- Hand-turned front foot of a small ball-throwing robot. Turning it leans the robot back.
- It holds an M8 x 55 hexagon bolt to ISO 4017, threaded up to its head, head down (13 mm across flats, 5.3 mm high), and must never turn on it.
- The bolt runs in a nut whose flat lower face lies 9.5 mm above the base's underside. Screwed right in, the foot stops against that face, and its sole must then be 10 to 11 mm below the base's underside, level with the rear feet.
- Above the base's underside, up to the nut, there is room for a radius of 10.7 mm round the axis. Below it the foot is free.
- A rubber pad, 26 mm across and 1 mm thick, covers the sole.
- Load: up to 30 N down, and finger torque. Dry, indoors.
- Two per robot, 8,000 a year.

The foot has to grip a bolt for good and give fingers a hold close under the base. I mould ABS round the bolt: the hexagon head takes the torque and the thread holds it lengthwise. The head lies flush with the sole, so the load goes straight from bolt to pad.

The height is 18.5 mm, which with the 1 mm pad puts the sole 10 mm below the base when the neck meets the nut. Only the neck, 13.3 mm across, enters the narrow room above. It leaves at least 2.5 mm of plastic round the thread. The grip is a disc 30 mm across and 7 mm high with 36 flutes. Screwed right in, its top is still 2 mm below the base, so it can always be turned.

A ring groove, 4.5 mm deep, cores the disc from below and leaves 2.5 mm above it, so the thick rim doesn't sink. The pad hides the groove.

CAD program (CadQuery, mm):

```python
"""Foot knob. z = 0 is its underside, without the pad, and the neck points up. Screwed right in, the base's underside lies at z = 9."""

import math
import cadquery as cq

WALL = 2.5
DRAFT = 1
FINE = 0.6
KNOB_D = 30
KNOB_H = 7
KNOB_FLUTES = 36
NECK_D = 13
KNOB_TOP = 18.5
FOOT_THREAD = 8
BOLT_HEAD_H = 5.3


def narrowed(d, high, draft):
    """Radius at the tip of a round boss, d across at its root."""
    return d / 2 - high * math.tan(math.radians(draft))


def turned(profile):
    """Revolves the (radius, z) outline about z."""
    return cq.Workplane("XZ").polyline(profile).close().revolve(360, (0, 0, 0), (0, 1, 0))


knob = turned([
    (0, 0),
    (KNOB_D / 2, 0),
    (narrowed(KNOB_D, KNOB_H, DRAFT), KNOB_H),
    ((NECK_D + 0.3) / 2, KNOB_H),
    (narrowed(NECK_D + 0.3, KNOB_TOP - KNOB_H, FINE), KNOB_TOP),
    (0, KNOB_TOP),
])

flute = cq.Solid.makeCone(narrowed(1.7, KNOB_H, DRAFT), 1.7 / 2, KNOB_H)
flutes = (
    cq.Workplane("XY")
    .polarArray(KNOB_D / 2 + 0.3, 180 / KNOB_FLUTES, 360, KNOB_FLUTES)
    .eachpoint(lambda place: flute.moved(place))
)
knob = knob.cut(flutes)

knob = knob.cut(turned([(9.3, 0), (12, 0), (11.9, KNOB_H - WALL), (9.4, KNOB_H - WALL)]))  # cored under the pad

foot_bolt = (
    cq.Workplane("XY")
    .polygon(6, 13 / math.cos(math.radians(30)))
    .extrude(BOLT_HEAD_H)
    .union(cq.Workplane("XY").circle(FOOT_THREAD / 2).extrude(KNOB_TOP + 1))
)

result = knob.cut(foot_bolt)
```
